To reach the wrist belt and circuit board of a laboratory robot's forearm, staff lift this lid straight up, past a 74 mm ring on the elbow that stays in place; it also holds a light strip, 90 × 8 × 3 mm with round ends, lit from the board below. From the elbow axis, with y towards the wrist and z up from the frame's underside, it closes side walls whose outline is rounded to about 37 mm radius at the elbow and 28 mm at the wrist (y = 217), and whose top edge follows z = 29.85 − (y − 30)²/3800; short of y = 19.85, and within a 74.9 mm circle round the elbow axis, the walls carry a fixed roof flush with the lid; M3 screws from below stand 5.5 mm above cover posts that end at z = 19.5 at (±20, 110), and a fork with its top at z = 16.5 has a hole at (0, 183) over an M3 thread, and a screw head 5.7 mm across at (0, 176). The strip is centred at y = 125, the upper arm passes at z = 39 near the elbow and 32 near the wrist, and 200 lids a year must bear 70% ethanol and spills at 4 to 40 °C.

The lid is a 2 mm skin bent to a 1900 mm radius, so it keeps an even thickness above the walls' curved edge and sheds liquid towards the wrist. Its elbow end is cut to a 75.2 mm circle, which passes the 74 mm ring with 0.6 mm to spare. The fixed roof inside that circle is closer, at 0.15 mm. Paint and the scatter of two castings can use that up, so each lid's elbow end is dressed to its cover before painting, to leave 0.3 mm.

Two 8 mm posts meet the cover's posts at z = 19.5 and hold bonded M3 inserts. A third post, 7.6 mm across, stands on the fork. A countersunk screw goes down through it and holds lid and fork together.

The strip is thicker than the skin, so a pad below the skin makes room for a pocket of 90.4 × 8.4 mm. A slot of 87 × 5 mm in its floor lets the light through and leaves a 1.7 mm ledge along each side for bonding. The pocket tilts by 95/1900 rad = 2.9 degrees, the roof's slope at that place.

Cast polyurethane from a soft mould suits 200 a year, and the lid is painted.

The part in build123d (millimetres):

```python
"""Forearm lid. The origin is on the elbow axis at the frame's underside, and the wrist lies towards -y."""

from collections import namedtuple
from math import asin, cos, degrees, radians, sin
from build123d import *

BASE_TURN = -40
SEAT_Z = 17.5
GEAR_Z = 20
MODULE, GEAR_TEETH, PINION_TEETH = 1.5, 168, 18
LASH = degrees(0.1 / (PINION_TEETH / 2))
DECK_Z = 30.5
PLINTH = 44
NEST_FLOOR = 50
GROOVE_TURN = 124
SPINE_BACK = 150
SPINE_TOP = 772
SPINE_X = 40
BAY_BACK = 126
STRIP_X = 41.5
BAND_Z = 776
STRIP_L = BAND_Z - PLINTH - 0.5
STRIP_Z = PLINTH + STRIP_L / 2
LIGHT_Z = BAND_Z + 1
RAIL_Y = 101.5
RAIL_Z = 77
BLOCK_Y = 77.5
RAISED = 342.5
BLOCK_Z = RAIL_Z + RAISED
BELT_Y = 106
DRIVE_Z = 65
IDLER_Z = 752
CLAMP_Y = BLOCK_Y + 2
STOP_Y = 88
STOP_Z = RAIL_Z - 8
CHAIN_X = -24.5
CHAIN_R = 18
CHAIN_H = 10
CHAIN_PITCH = 16
CHAIN_Y, CHAIN_Z = BAY_BACK - 2 * CHAIN_R - CHAIN_H, BLOCK_Z - CHAIN_PITCH
LINK, ELBOW_TURN, WRIST_TURN, ARM_Z, FORE_Z = 217, 25, -46, 458, 400
ROOT = 286
ARM_H = 28
ARM_FLOOR = 5
ARM_LID = 2
ELBOW_D = 74
FORE_H, FORE_TOP, FORE_FLOOR, LEDGE, PILLAR = 27, 32, 3, 10, 15
ELBOW_CENTRES = 266.4
WRIST_CENTRES = 160.1
WRIST_MOTOR_Y = WRIST_CENTRES - LINK
FORK_HOLES = (34, 41)
GRIP_DROP, GRIP_SEAM, CHASSIS_Z, CHASSIS_TOP, PLATE_Z, PLATE_TOP = 61, 32, 16, 19, 44, 48
KNOBS = [(-31, -42), (31, -42)]
KNOB_H = 2.6
LOBE_TOP = 50
PIVOT_Y = 31
PIVOT_Z = PLATE_Z + 1.5
KNOB_RISE = (0.3, 0)
RACK_Y = -63
RACK_Z = 3
RACK_H = 5
RACK_END = 52.5
SLIDE_Y = 14.5
SLIDE_X = -4.5
FINGER_T = 5
SPRING_X = (-36.5, 23.5)
SPRING_Y = 29.5
POST_T = 6
ROD_L = 2 * (POST_T - SPRING_X[0])
UP, DOWN, AHEAD, BEHIND, LEFT, RIGHT = Rot(0, 0, 0), Rot(180, 0, 0), Rot(90, 0, 0), Rot(-90, 0, 0), Rot(0, -90, 0), Rot(0, 90, 0)
BASE, TOWER, LIFT = Rot(Z=BASE_TURN), Pos(0, 0, 0), Pos(0, 0, BLOCK_Z)
ARM, FORE = Pos(0, -LINK, ARM_Z), Pos(0, -LINK, FORE_Z) * Rot(Z=ELBOW_TURN)
NOSE = FORE * Pos(0, -LINK)
WRIST = NOSE * Rot(Z=WRIST_TURN)
GRIP = WRIST * Pos(Z=-GRIP_DROP)
JAWS = [GRIP * Pos(0, RACK_Y) * Rot(Z=turn) for turn in (0, 180)]
MESH = BASE_TURN + 73 * 360 / GEAR_TEETH
BASE_DRIVE = Rot(Z=MESH) * Pos(MODULE * (GEAR_TEETH + PINION_TEETH) / 2, 0, PLINTH) * Rot(Z=-MESH) * DOWN
BASE_ROTOR = BASE_DRIVE * Rot(Z=-MESH - 180 / PINION_TEETH - LASH / 2)
LIFT_DRIVE = Pos(SPINE_X, BELT_Y, DRIVE_Z) * LEFT
ELBOW_DRIVE = ARM * Pos(0, ELBOW_CENTRES)
GRIP_DRIVE = JAWS[0] * Pos(Z=CHASSIS_TOP) * DOWN
WINDOW = Pos(0, -125, 27.3) * Rot(X=2.9)
CONTROLLER = Plane((-SPINE_X - 6, 120, 320), x_dir=(0, -1, 0), z_dir=(-1, 0, 0)).location
CHAIN_FIXED = Pos(CHAIN_X, BAY_BACK, CHAIN_Z) * AHEAD


def polar(r, angle):
    return r * cos(radians(angle)), r * sin(radians(angle))


def grid(way, xs, ys, zs):
    return [Pos(x, y, z) * way for x in xs for y in ys for z in zs]


def circle(way, d, count, z, start=0, y=0):
    return [Pos(0, y) * Pos(*polar(d / 2, start + 360 * k / count), z) * way for k in range(count)]


CLIPS = [*grid(LEFT * Rot(Z=90), [-SPINE_X], [92], (90, 160)), Pos(-SPINE_X, 120, 180) * LEFT * Rot(Z=90), *grid(RIGHT * Rot(Z=90), [SPINE_X], [120], (270, 390))]
LIGHT_CLIPS = grid(LEFT * Rot(Z=90), [-SPINE_X], [95], (480, 600, 720))
SIDE_CLIP, LID_CLIPS = Pos(32, 247.5, 12) * RIGHT * Rot(Z=90), grid(UP, [0], (170, 76), [ARM_H + ARM_LID])
Screw = namedtuple("Screw", "kind d length frame places")
CAP, BUTTON, SUNK, GRUB = "ISO4762", "ISO7380", "ISO10642", "ISO4026"
CLEAR = {2: 2.4, 2.5: 2.9, 3: 3.4, 4: 4.5, 5: 5.5}
HEAD = {2: 3.8, 2.5: 4.5, 3: 5.5, 4: 7, 5: 8.5, 6: 10}
FLANGE = grid(DOWN, (-16.5, 16.5), (-16.5, 16.5), [-5])
CONTROLLER_HOLES = grid(UP, (-22, 22), (-65, 65), [1.6])
SCREWS = {
    "Bearing screw": Screw(CAP, 5, 20, BASE, circle(UP, 105, 8, SEAT_Z + 9.6, 22.5)),
    "Gear screw": Screw(CAP, 4, 12, BASE, circle(UP, 231, 6, GEAR_Z + 3.6, 15)),
    "Post screw": Screw(CAP, 4, 12, BASE, [Pos(Z=5) * DOWN]),
    "Nest screw": Screw(SUNK, 4, 20, BASE, [Pos(Z=NEST_FLOOR)]),
    "Deck screw": Screw(CAP, 5, 20, TOWER, circle(UP, 65, 8, PLINTH - 5.5, GROOVE_TURN + 22.5)),
    "Spine screw": Screw(CAP, 5, 20, TOWER, grid(DOWN, (-34, 0, 34), [145], [DECK_Z + 5.5]) + [Pos(0, 107.5, DECK_Z + 5.5) * DOWN]),
    "Stop screw": Screw(CAP, 4, 16, TOWER, [Pos(3, STOP_Y, DECK_Z + 5.5) * DOWN]),
    "Bumper screw": Screw(CAP, 6, 16, TOWER, [Pos(-9, STOP_Y, STOP_Z) * LEFT]),
    "Rail screw": Screw(CAP, 3, 14, TOWER, grid(AHEAD, [0], [RAIL_Y - 8], range(RAIL_Z + 17, SPINE_TOP, 60))),
    "Base servo screw": Screw(CAP, 3, 12, TOWER, [BASE_DRIVE * p for p in FLANGE]),
    "Lift servo screw": Screw(CAP, 3, 10, TOWER, [LIFT_DRIVE * p for p in FLANGE]),
    "Idler screw": Screw(CAP, 5, 12, TOWER, [Pos(SPINE_X + 1, BELT_Y, IDLER_Z) * RIGHT]),
    "Controller screw": Screw(CAP, 3, 12, TOWER, [CONTROLLER * p for p in CONTROLLER_HOLES]),
    "Tower clip screw": Screw(BUTTON, 3, 6, TOWER, [p * Pos(Z=1.5) for p in CLIPS + LIGHT_CLIPS]),
    "Head screw": Screw(BUTTON, 4, 12, TOWER, grid(UP, (-34, 0, 34), [145], [BAND_Z]) + [Pos(0, 107.5, BAND_Z)]),
    "Strip screw": Screw(BUTTON, 2.5, 6, TOWER, [Pos(Z=STRIP_Z) * Rot(Y=a) * p for a in (0, 180) for p in grid(RIGHT, [STRIP_X], [82.7], range(-310, 300, 200))]),
    "Chain screw": Screw(SUNK, 3, 8, TOWER, [CHAIN_FIXED * p for p in grid(UP, [0], (9.5, 18.5), [2.5])]),
    "Light screw": Screw(CAP, 3, 6, TOWER, grid(UP, (-55, 28), [108], [LIGHT_Z + 1.6])),
    "Cover screw": Screw(BUTTON, 4, 12, TOWER, grid(BEHIND, (-14, 14), [SPINE_BACK + 3.8], range(95, SPINE_TOP, 210))),
    "Cap screw": Screw(CAP, 3, 10, TOWER, grid(DOWN, (-50, 45), [132], [SPINE_TOP])),
    "Block screw": Screw(CAP, 4, 8, LIFT, grid(AHEAD, (-13, 13), [BLOCK_Y - 3.5], (15.5, 41.5))),
    "Clamp screw": Screw(CAP, 3, 20, LIFT, grid(AHEAD, [30.5], [CLAMP_Y], (9.5, 18.5))),
    "Carriage chain screw": Screw(CAP, 3, 8, LIFT, grid(AHEAD, [CHAIN_X + 3.5], [CHAIN_Y - 8], (9.5, 18.5))),
    "Arm screw": Screw(CAP, 4, 12, ARM, grid(AHEAD, (-19, 19), [ROOT - 5], (9.5, 19))),
    "Elbow collar screw": Screw(BUTTON, 4, 12, ARM, circle(UP, 48, 4, ARM_FLOOR, 45)),
    "Elbow servo screw": Screw(CAP, 3, 10, ARM, circle(UP, 28, 4, ARM_FLOOR, 45, ELBOW_CENTRES)),
    "Elbow fork screw": Screw(BUTTON, 3, 6, ARM, grid(UP, [0], FORK_HOLES, [ARM_H + 1.5])),
    "Arm lid screw": Screw(BUTTON, 3, 8, ARM, grid(UP, (-29, 29), range(52, ROOT, 45), [ARM_H + ARM_LID]) + [p * Pos(Z=1.5) for p in LID_CLIPS]),
    "Arm clip screw": Screw(BUTTON, 3, 6, ARM, [SIDE_CLIP * Pos(Z=1.5)]),
    "Arm cover screw": Screw(CAP, 3, 14, ARM, grid(DOWN, (-20, 20), [225], [-3]) + [Pos(0, 100, -3) * DOWN]),
    "Elbow shaft screw": Screw(CAP, 4, 20, FORE, circle(DOWN, 38, 4, FORE_H - 15.5, 45)),
    "Wrist collar screw": Screw(SUNK, 3, 8, FORE, circle(UP, 33.5, 4, FORE_FLOOR, 45, -LINK)),
    "Wrist servo screw": Screw(CAP, 3, 8, FORE, grid(DOWN, (-19.5, 19.5), [WRIST_MOTOR_Y], [LEDGE - 4])),
    "Wrist fork screw": Screw(BUTTON, 3, 6, FORE, [Pos(0, FORK_HOLES[1] - LINK, PILLAR + 1.5)]),
    "Forearm lid screw": Screw(SUNK, 3, 16, FORE, [Pos(0, FORK_HOLES[0] - LINK, PILLAR + 10.5)]),
    "Forearm board screw": Screw(BUTTON, 3, 6, FORE, grid(UP, [0], (-88, -160), [PILLAR + 1.6])),
    "Forearm cover screw": Screw(CAP, 3, 20, FORE, grid(DOWN, (-20, 20), [-110], [LEDGE - 5])),
    "Wrist plate screw": Screw(SUNK, 3, 8, GRIP, circle(UP, 28, 4, PLATE_TOP, 45)),
    "Pivot screw": Screw(BUTTON, 4, 12, GRIP, [Pos(0, PIVOT_Y, PIVOT_Z + 2.5)]),
    "Pivot post screw": Screw(BUTTON, 4, 8, GRIP, [Pos(0, PIVOT_Y, CHASSIS_Z) * DOWN]),
    "Knob screw": Screw(SUNK, 2.5, 8, GRIP, [Pos(*p, LOBE_TOP + KNOB_H + rise) for p, rise in zip(KNOBS, KNOB_RISE)]),
    "Actuator screw": Screw(CAP, 2, 5, GRIP, [Pos(x, y + dy, CHASSIS_TOP + 2.5) for x, y in KNOBS for dy in (-10.5, 10.5)]),
    "Grip motor screw": Screw(CAP, 2, 5, GRIP, grid(UP, [0], (RACK_Y - 9, RACK_Y + 9), [CHASSIS_TOP + 2])),
    "Camera screw": Screw(CAP, 2, 5, GRIP, grid(UP, (-16, 16), [-83], [CHASSIS_TOP + 2])),
    "Gripper board screw": Screw(CAP, 3, 8, GRIP, [Pos(0, 19, CHASSIS_TOP + 4.6)]),
    "Gripper lid screw": Screw(CAP, 2.5, 16, GRIP, grid(UP, (-17, 17), [-43], [GRIP_SEAM])),
    "Rod post screw": Screw(CAP, 2.5, 10, GRIP, grid(DOWN, ((POST_T - ROD_L) / 2, (ROD_L - POST_T) / 2), [RACK_Y + SPRING_Y - 8], [CHASSIS_Z - 7.5])),
    "Slide screw": Screw(CAP, 2, 5, GRIP, grid(DOWN, range(-30, 31, 15), (RACK_Y - SLIDE_Y, RACK_Y + SLIDE_Y), [CHASSIS_Z - 2.3])),
    "Rack screw": Screw(CAP, 2, 5, JAWS[0], [Rot(Z=a) * p for a in (0, 180) for p in grid(DOWN, (SLIDE_X - 6.5, SLIDE_X + 6.5), (-SLIDE_Y - 6, -SLIDE_Y + 6), [RACK_Z + 2.2])]),
    "Finger screw": Screw(CAP, 2.5, 10, JAWS[0], [Rot(Z=a) * p for a in (0, 180) for p in grid(RIGHT, [RACK_END + FINGER_T], (-7, 7), [RACK_Z + RACK_H / 2])]),
    "Shell screw": Screw(CAP, 3, 10, GRIP, grid(DOWN, (-31, 31), [-19], [CHASSIS_Z - 2.5]) + [Pos(10, 28, CHASSIS_Z - 2.5) * DOWN]),
    "Base pinion screw": Screw(GRUB, 4, 5, BASE_ROTOR, [Pos(8.5, 0, 9.5) * RIGHT]),
    "Lift pulley screw": Screw(GRUB, 4, 5, LIFT_DRIVE, [Pos(8.5, 0, 9) * RIGHT]),
    "Elbow pinion screw": Screw(GRUB, 3, 4, ELBOW_DRIVE, [Pos(6, 0, 6.4) * RIGHT]),
    "Grip pinion screw": Screw(GRUB, 2, 3, GRIP_DRIVE, [Pos(4, 0, 8) * RIGHT]),
}
INSERTS = {name: [p * Pos(Z=-grip) for p in SCREWS[name].places] for name, grip in (("Arm cover screw", 8), ("Forearm cover screw", 14.5), ("Shell screw", 5.5), ("Cap screw", 4))}
CUT, KEEP = Mode.SUBTRACT, Mode.INTERSECT
ON, UNDER = (Align.CENTER, Align.CENTER, Align.MIN), (Align.CENTER, Align.CENTER, Align.MAX)


def prism(points, z0, z1, mode=Mode.ADD, plane=Plane.XY):
    """An extruded polygon; a third number rounds that corner."""
    with BuildSketch(plane.offset(z0), mode=Mode.PRIVATE) as section:
        outline(points)
    extrude(section.sketch, z1 - z0, dir=plane.z_dir, mode=mode)


def outline(points):
    shape = Polygon(*[p[:2] for p in points], align=None)
    for x, y, r in (p for p in points if len(p) > 2 and p[2]):
        shape = fillet(shape.vertices().sort_by_distance((x, y))[0], r)


def block(x0, x1, y0, y1, z0, z1, mode=Mode.ADD, r=0, plane=Plane.XY):
    prism([(x0, y0, r), (x1, y0, r), (x1, y1, r), (x0, y1, r)], z0, z1, mode, plane)


def disc(d, z0, z1, mode=Mode.ADD, at=((0, 0),)):
    with Locations(*at), Locations((0, 0, z0)):
        Cylinder(d / 2, z1 - z0, align=ON, mode=mode)


def slot(length, width, z0, z1, mode=Mode.ADD, at=(UP,), turn=90):
    with BuildSketch(*[Plane(p).offset(z0) for p in at], mode=Mode.PRIVATE) as section:
        SlotOverall(length, width, rotation=turn)
    extrude(section.sketch, z1 - z0, mode=mode)


def link(r0, r1, y1, z=0):
    """The outline round a circle at the origin and one at y1."""
    lean = degrees(asin((r0 - r1) / y1))
    (ax, ay), (bx, by), way = polar(r0, lean), polar(r1, lean), y1 / abs(y1)
    with BuildSketch(Plane.XY.offset(z), mode=Mode.PRIVATE) as section:
        with BuildLine():
            ThreePointArc((-ax, ay), (0, -way * r0), (ax, ay))
            Line((ax, ay), (bx, by + y1))
            ThreePointArc((bx, by + y1), (0, y1 + way * r1), (-bx, by + y1))
            Line((-bx, by + y1), (-ax, ay))
        make_face()
    return section.sketch


def seats(name, frame=None):
    """Where these screws stand, seen from another frame than their own if one is given."""
    screw = SCREWS[name]
    return [frame.inverse() * screw.frame * p for p in screw.places] if frame else screw.places


def clear(*names, sink=0, frame=None):
    """Clearance holes, counterbored over the length sink."""
    for name in names:
        kind, d, length, *_ = SCREWS[name]
        disc(CLEAR[d], -length - 1, 0, CUT, seats(name, frame))
        if kind == SUNK:
            with Locations(*seats(name, frame)):
                Cone(d / 2, 1.12 * d, 0.62 * d, align=UNDER, mode=CUT)
        elif sink:
            disc(HEAD[d] + (1 if d > 2.5 else 0.4), 0, sink, CUT, seats(name, frame))


def forearm_crown(drop, mode=KEEP):
    with Locations(Pos(0, -30, FORE_TOP - drop - 1900) * RIGHT):
        Cylinder(1900, 100, mode=mode)


def forearm_body():
    with BuildPart(mode=Mode.PRIVATE) as body:
        loft([link(35.7, 26.3, -LINK), link(37.3, 28.6, -LINK, FORE_TOP + 1)])
        forearm_crown(0)
        fillet(body.faces().sort_by(Axis.Z)[-1].edges(), 1.5)
    return body.part


def lid_room(gap):
    """The forearm's top skin, in front of the elbow ring."""
    with BuildPart(mode=Mode.PRIVATE) as room:
        block(-45, 45, -260, gap - 20, 10, 40)
        forearm_crown(2 + gap, CUT)
        disc(ELBOW_D + 1.2 - 2 * gap, 0, 40, CUT)
    return room.part


with BuildPart() as lid:
    add(forearm_body())
    add(lid_room(0), mode=KEEP)
    disc(8, -9.5, 0, at=INSERTS["Forearm cover screw"])  # posts
    disc(7.6, -9, -0.5, at=seats("Forearm lid screw"))
    slot(95, 13, -1.5, 1, at=[WINDOW])
    slot(90.4, 8.4, 0, 6, CUT, [WINDOW])
    slot(87, 5, -2, 0, CUT, [WINDOW])
    disc(4.1, -7.5, 0, CUT, INSERTS["Forearm cover screw"])
    clear("Forearm lid screw")
    disc(6.72, 0, 2, CUT, seats("Forearm lid screw"))

result = lid.part
```
